What holds our coupling block to the back of a ski boot? That is your part. It should slip over the boot's rear cuff by hand, without tools, and suit walls of 4 to 10 mm. I want at least 10 N of grip on the thinnest wall and no more than 60 N on the thickest.

Datum: the joint's ball below the block; x to the rear, z up, y across. At z = 103 the block reaches from x = -30 to 30 and is 22 mm wide. It can be bored along x at y = ±6 there, and its rear face is free for fixings. It is hollow, with end walls of 1.7 mm, so a wire through it is free to bend between them. The front wall, with a ledge behind it, can be given curved seats for bends that begin at x = -25. Two rails at y = ±6 bear on the boot's outside. Their contact line runs from x = -16.5 at z = 13 to x = -23.2 at z = 52. The boot's wall stands against them, with its top edge at about z = 85. The inside of the boot is padded, so leave no sharp ends there. Wet and salty; 150 a year.

The grip has to vary little over 6 mm of wall thickness, which calls for a long, soft spring. I bend it from one length of 3 mm spring-hard 301 wire, which also resists salt.

Two shanks pass through the block at y = ±6. Their ends are threaded M3 for 8 mm, so nuts on the rear face hold them. In front each wire turns down through 108° at a 15 mm radius and runs 49 mm inside the boot. It leans back toward the rails until the free gap is 2 mm. I expect 12 N on a 4 mm wall and 50 N on 10 mm, to be tested. With a lever of 66 mm on two wires, 50 N gives about 620 MPa, well within spring-hard wire.

The tip flares away by 35° to a mouth of about 12 mm, so it finds the cuff's edge. The two legs join there in a round bend, so no wire end points at the leg.

The model, in CadQuery:

```python
"""Boot clip. Spring wire, drawn free: on a boot's cuff of 4 to 10 mm it presses with 12 to 50 N. In use the load on the joint's ball pushes the block's rails on the boot's back."""

import math

import cadquery as cq

CLIP_D = 3
CLIP_Z = 103
CLIP_Y = 6
CLIP_END = 35
CLIP_SHANK, CLIP_LEG, CLIP_ANGLE, CLIP_R = 60, 49, 108, 15
CLIP_TIP, CLIP_FLARE = 10, (35, 8)  # the tip flares from a gap of 2 to a mouth of 12: length; angle, radius
CLIP_BENDS = [(CLIP_SHANK, 0, CLIP_ANGLE, CLIP_R), (CLIP_LEG, 180, *CLIP_FLARE), (CLIP_TIP, 90, 180, CLIP_Y), (CLIP_TIP, -90, *CLIP_FLARE), (CLIP_LEG, 180, CLIP_ANGLE, CLIP_R),
              (CLIP_SHANK, 0, 0, 0)]


def bent_bar(diameter, start, bends):
    """A bent round bar. z heads along the bar; the first bend goes toward x until a turn."""
    place, toward, bar = start, 0, cq.Workplane()
    for feed, turn, angle, radius in bends:
        bar = bar.union(cq.Workplane(cq.Plane(place)).circle(diameter / 2).extrude(feed))
        toward, end = toward + turn, place * cq.Location((0, 0, feed))
        if angle:
            c, s = math.cos(math.radians(toward)), math.sin(math.radians(toward))
            pivot = (radius * c, radius * s)
            bend = cq.Workplane(cq.Plane(end)).circle(diameter / 2).revolve(angle, pivot, (pivot[0] - s, pivot[1] + c))
            bar = bar.union(bend)
        place = (
            end
            * cq.Location((0, 0, 0), (0, 0, 1), toward)
            * cq.Location((radius, 0, 0))
            * cq.Location((0, 0, 0), (0, 1, 0), angle)
            * cq.Location((-radius, 0, 0))
            * cq.Location((0, 0, 0), (0, 0, 1), -toward)
        )
    return bar


CLIP_START = cq.Location(cq.Plane((CLIP_END, -CLIP_Y, CLIP_Z), (0, 0, -1), (-1, 0, 0)))

result = bent_bar(CLIP_D, CLIP_START, CLIP_BENDS)
```
